Each end of a palletizing robot's two levelling rods swings on a pin that is fixed in a lever, which makes four pins a robot and 1,200 a year. Measured from the rod eye's face toward the lever, two tapered roller bearings of 35 mm bore have their backs 10 and 53 mm inside the eye, with a 7 mm pack of shims between their inner rings, and a cap closes it at 61 mm; the other way, a spacer runs from the near bearing's back across the 5 mm gap to the lever, whose 35 mm bore is 41 mm deep and is followed by a 6 mm washer of 25.1 mm bore and an M25 x 1.5 locknut 7 mm thick. The rod loads the pin with 6 kN at rest and perhaps twice that in braking, and because the cap is already on when the nut is tightened, only the nut's end can be reached.

One nut has to clamp bearings, shims, spacer and lever into a solid stack, so the pin is a stepped bolt, turned from toughened 42CrMo4 with journal, shoulder and thread in one chucking.

A 46 mm head bears on the far bearing's back and ends 2 mm short of the cap. The 35 mm journal runs through both bearings and 36 mm into the lever. It stops short of the washer, so that the nut pulls on the lever and not on the pin's own step.

Bending is worst at the lever's face: 12 kN × 36.5 mm = 438 N m on 4,209 mm³ gives 104 MPa, well within toughened steel.

The pin would turn with its nut, and its head is out of reach. A 12 mm hexagon socket, 9 mm deep, is therefore broached into the threaded tip, where a key passes through the socket spanner. A groove at the thread's end gives the tool its run-out.

The part in CadQuery (millimetres):

```python
"""Rod pin. A turned pin with a hexagon socket (across flats, depth) in its head or its tip."""

import math

import cadquery as cq

EYE_GAP = 5
LEVER_BORE = 41
ROD_WASHER = (25.1, 46, 6)  # it bridges the lever's bore, and spreads the nut's 30 kN over 700 mm2 of the casting
ROD_CONES = (10, 53)  # backs of the two cones
ROD_WASHER_AT = -EYE_GAP - LEVER_BORE
ROD_NUT_AT, ROD_SOCKET = ROD_WASHER_AT - ROD_WASHER[2], (12, 9)  # a hexagon key in its tip, through the socket spanner, holds the pin while its nut is turned
ROD_PIN = [(0, ROD_NUT_AT - 10), (22.6, ROD_NUT_AT - 10), (25, ROD_NUT_AT - 8.8), (25, ROD_NUT_AT + 1), (22.6, ROD_NUT_AT + 1), (22.6, ROD_NUT_AT + 4.5), (25, ROD_NUT_AT + 4.5), (25, ROD_WASHER_AT + 3),
           (33, ROD_WASHER_AT + 3), (35, ROD_WASHER_AT + 5), (35, ROD_CONES[1]), (46, ROD_CONES[1]), (46, ROD_CONES[1] + 5), (44, ROD_CONES[1] + 6), (0, ROD_CONES[1] + 6)]

flats, depth = ROD_SOCKET
end = cq.Workplane("XY", origin=(0, 0, ROD_PIN[0][1]))

pin = (
    cq.Workplane("XZ")
    .polyline([(d / 2, z) for d, z in ROD_PIN])
    .close()
    .revolve(360, (0, 0, 0), (0, 1, 0))
    .cut(end.circle((flats + 0.2) / 2).extrude(depth + 2))
    .cut(end.polygon(6, flats / math.cos(math.pi / 6)).extrude(depth))
)

result = pin
```
